Please design the block that ties a cross member to the two side plates of a robot's carriage. Datum: the cross member's top face, and the centre of the joint.

- Side plates: they must stand exactly 30 mm apart (x). Each has 5.5 mm holes for M5 at y = 9 and -9 mm, and between them a 4.02 mm hole for a 4 mm dowel that lines up both plates. All are 22 mm up.
- Cross member: 32 mm wide, 6 mm thick. M4 x 16 countersunk screws come up through it at x = ±8, y = ±9 mm.
- Cover bracket: its ear lies 36 mm up, with M4 screws at x = ±6, y = +9 mm that reach 6 mm down.
- Room: 18 mm either way in y.

The cross member can twist the joint about the vertical with 8 N m. Dusty outdoor duty. We build 400 a year, two per robot.

Four faces of this block take screws, so a solid piece of 6061 is simplest: 30 x 32 x 36 mm, sawn from bar. The two ends are faced to length, because the 30 mm sets the distance between the plates. It is tumbled and anodised.

The dowel hole is reamed to 3.99 mm right through, and plugged while the block is anodised: a coat 0.01 mm thick would close it to about 3.98 mm, too tight for pressing the dowel through 30 mm. The dowel is tight here and slides in the plates, so one hole lines up both. Two M5 threads run through beside it and take screws from either side.

The four M4 threads below are 12 mm deep for about 10 mm of screw. They lie 12 mm from the centre, so 8 N m puts 8000 / (4 x 12) = 167 N on each.

On top, two M4 threads take the bracket. They stand straight above an M5 thread, so they are only 8 mm deep; their drill points then end 1.5 mm above it.

CAD program (CadQuery, mm):

```python
"""Tie clamp. Takes the rear dowel, and carries the rear cover bracket."""

import math
import cadquery as cq

UPPER, LOWER = SIDES = 1, -1
BASE_TOP = 13
BAR_T = 6
TIE_Y = 201
TIE_WIDTH = 32
BAR_TOP = BASE_TOP + BAR_T
PLATE_T, INNER_X, OUTER_X = 5, 244, 279
GAP_X = INNER_X + PLATE_T
GAP, GAP_MIDDLE = OUTER_X - GAP_X, (OUTER_X + GAP_X) / 2
CLAMP_SCREW_Z = 41
BAR_SCREW_X = 8
TIE_SCREW_Y = 9
CLAMP_THREAD = 12
FRONT_BLOCK_Y = -22
FRONT_SCREW_Z = (31, 47)
EAR_SCREW_X = (258, 270)
EAR_Y = 210
EAR_Z = 55
EAR_THREAD = 8
DOWEL_SEAT_D = 3.99
DOWELS = [(FRONT_BLOCK_Y, sum(FRONT_SCREW_Z) / 2), (TIE_Y, CLAMP_SCREW_Z)]
PITCH = {3: 0.5, 4: 0.7, 5: 0.8, 6: 1, 8: 1, 12: 1.5, 16: 1.5}


def blind(d, depth):
    """A tapped or plain blind hole from z = 0 downward, ending in its drill's point."""
    r = (d - PITCH.get(d, 0)) / 2
    full = depth + 2 * PITCH.get(d, 0)
    return (
        cq.Workplane("XZ")
        .polyline([(0, 0), (d / 2, 0), (d / 2, -depth), (r, -depth), (r, -full), (0, -full - r * math.tan(math.radians(20)))])
        .close()
        .revolve(360, (0, 0), (0, 1))
    )


def clamp_holes(screw_y):
    return [(a * BAR_SCREW_X, b * screw_y) for a in SIDES for b in SIDES]


def clamp(width, screw_y, height):
    """Stands on a bar, and sets the two side plates apart."""
    block = cq.Workplane("XY").box(GAP, width, height, centered=(True, True, False))
    block = block.cut(
        cq.Workplane("YZ")
        .pushPoints([(s * screw_y, CLAMP_SCREW_Z - BAR_TOP) for s in SIDES])
        .circle(2.5)
        .extrude(GAP, both=True)
    )
    thread = blind(4, CLAMP_THREAD).rotate((0, 0, 0), (1, 0, 0), 180)
    for x, y in clamp_holes(screw_y):
        block = block.cut(thread.translate((x, y, 0)))
    return block


block = clamp(TIE_WIDTH, TIE_SCREW_Y, EAR_Z - BAR_TOP)
block = block.cut(
    cq.Workplane("YZ")
    .center(0, DOWELS[1][1] - BAR_TOP)
    .circle(DOWEL_SEAT_D / 2)
    .extrude(GAP, both=True)
)
for x in EAR_SCREW_X:
    block = block.cut(blind(4, EAR_THREAD).translate((x - GAP_MIDDLE, EAR_Y - TIE_Y, EAR_Z - BAR_TOP)))

result = block
```
